Right after the motor of a hobby servo comes a fast, lightly loaded compound gear. It runs at up to 2,670 rpm and carries 0.024 N m at stall, in grease, at up to 50 °C.

Zero is its lower running face; it turns on a fixed 1.5 mm steel pin. The motor's brass pinion has 8 teeth, module 0.3, 20°, 3.23 mm over the tips. It stands 8.6 mm away and spans −0.35 to 1.35; the reduction is 6.25:1. On that side a fixed wall stands 7.7 mm from the pin's axis.

The gear drives a 45-tooth wheel, module 0.35, 15.8 mm over the tips, 9.3 mm away, from 1.35 to 2.95, at 5:1. The next gear on the same pin rests on this one at a height of 3.3. Each gear may rise by 0.15 mm, so keep 0.35 between faces that pass. 20,000 a year are needed.

Speed matters more than strength here: the motor's teeth push with only 0.024 N m / 7.05 mm = 3.4 N. Acetal runs well on a steel pin and against brass, and it moulds to fine teeth.

The ratio gives a 50-tooth wheel, 15.07 mm over the tips, which clears the fixed wall by about 0.17 mm. It is 1 mm thick, which leaves the 0.35 mm asked for under the driven wheel.

The 5:1 stage gives a 9-tooth pinion, 4.05 mm across. It fills the rest of the 3.3 mm height, so its end is also the running face for the gear above. It carries about 16 N at stall, with 0.55 mm of plastic between its roots and the 1.53 mm bore.

The gates lie in three dimples of the underside, 0.15 mm deep, where their stubs cannot touch the running face.

The model, in CadQuery:

```python
"""First gear. First wheel with the second stage's pinion"""

from math import acos, cos, pi, radians, sin, tan
import cadquery as cq

DECK_TOP = 16.2
CENTRES = (8.6, 9.3, 9.3, 11.2)  # stage by stage from the motor to the output
PRESSURE_ANGLE = 20
MODULE = (0.3, 0.35, 0.4, 0.55)
PINION_TEETH = (8, 9, 9, 13)
WHEEL_TEETH = (50, 45, 36, 26)
FACE = (1, 1.6, 3.5, 4.4)
PINION_SHIFT = (0.5, 0.25, 0.52, 0.5)
WHEEL_SHIFT = (-0.82, -0.65, 0.31, 0.49)
PINION_D = (3.23, 4.05, 4.73, 8.8)  # over the tips
WHEEL_D = (15.07, 15.8, 15.46, 15.8)
TIP_CLEARANCE = (0.25, 0.25, 0.2, 0.2)  # modules
PINION_ROUND, WHEEL_ROUND = 0.3, (0.63, 0.63, 0.4, 0.37)  # height of the round roots, in modules; the wheels' blend into their flanks
BACKLASH = (0.04, 0.04, 0.04, 0.055)  # half of it on each gear; with the play on the pins, 1 degree at the servo's output once its three nylon gears have swollen in room air
MESH_SIDE = (0, 180, 0, 0)  # where each wheel meets its pinion, in degrees from +x
GAP, END_PLAY = 0.3, 0.15
FACE_GAP = END_PLAY + 0.2
GEAR1_Z = DECK_TOP + GAP
GEAR2_Z = GEAR1_Z + FACE[0] + FACE_GAP
GEAR3_Z = GEAR2_Z + FACE[1] + FACE_GAP
GATE_RING, GATE_DIMPLE = (2.8, 4.6, 2.6), (0.7, 0.15)  # gears one to three each have three gates, sunk in dimples of this radius and depth
PIN_BORE = 1.53
PIN_LEAD_IN = 0.15


def toothed(z, stage, teeth, shift, tip_d, mate_d, root_round, turn):
    """An involute gear's outline at height z, with a tooth at turn degrees from +x; its round roots clear its mate's tips."""
    module, alpha, pitch = MODULE[stage], radians(PRESSURE_ANGLE), 360 / teeth
    base, tip = module * teeth / 2 * cos(alpha), tip_d / 2
    root = CENTRES[stage] - mate_d / 2 - TIP_CLEARANCE[stage] * module
    foot = root + root_round * module
    start = max(base, foot)
    involute = lambda angle: tan(angle) - angle
    at_base = (pi / 2 + 2 * shift * tan(alpha) - BACKLASH[stage] / 2 / module) / teeth + involute(alpha)
    half = lambda r: (at_base - involute(acos(min(base / r, 1)))) * 180 / pi
    point = lambda r, angle: (r * cos(radians(angle)), r * sin(radians(angle)))
    radii = [start + (tip - start) * (k / 4) ** 1.5 for k in range(5)]

    outline = cq.Workplane("XY", origin=(0, 0, z)).moveTo(*point(foot, turn - half(start)))
    for k in range(teeth):
        middle = turn + k * pitch
        if start > foot:
            outline = outline.lineTo(*point(start, middle - half(start)))
        outline = (
            outline.spline([point(r, middle - half(r)) for r in radii[1:]], includeCurrent=True)
            .threePointArc(point(tip, middle), point(tip, middle + half(tip)))
            .spline([point(r, middle + half(r)) for r in radii[-2::-1]], includeCurrent=True)
        )
        if start > foot:
            outline = outline.lineTo(*point(foot, middle + half(start)))
        outline = outline.threePointArc(
            point(root, middle + pitch / 2), point(foot, middle + pitch - half(start))
        )
    return outline.close()


def wheel(stage, z):
    return toothed(z, stage, WHEEL_TEETH[stage], WHEEL_SHIFT[stage], WHEEL_D[stage], PINION_D[stage], WHEEL_ROUND[stage], MESH_SIDE[stage])


def pinion(stage, z):
    return toothed(z, stage, PINION_TEETH[stage], PINION_SHIFT[stage], PINION_D[stage], WHEEL_D[stage], PINION_ROUND, MESH_SIDE[stage] + 180 + 180 / PINION_TEETH[stage])


def dimples(ring):
    """Sinks for a gear's gates in its lower face, so that their stubs touch nothing."""
    radius, depth = GATE_DIMPLE
    dimple = cq.Solid.makeCone(radius, radius - depth, depth)
    return cq.Workplane("XY").polarArray(ring, 0, 360, 3).eachpoint(lambda place: dimple.moved(place))


height = GEAR3_Z - GEAR1_Z
bore = (
    cq.Workplane("XZ")
    .polyline([
        (0, 0),
        (PIN_BORE / 2 + PIN_LEAD_IN, 0),
        (PIN_BORE / 2, PIN_LEAD_IN),
        (PIN_BORE / 2, height),
        (0, height),
    ])
    .close()
    .revolve(360, (0, 0, 0), (0, 1, 0))
)

result = (
    wheel(0, 0).extrude(FACE[0])
    .union(pinion(1, FACE[0]).extrude(height - FACE[0]))
    .cut(bore)
    .cut(dimples(GATE_RING[0]))
)
```
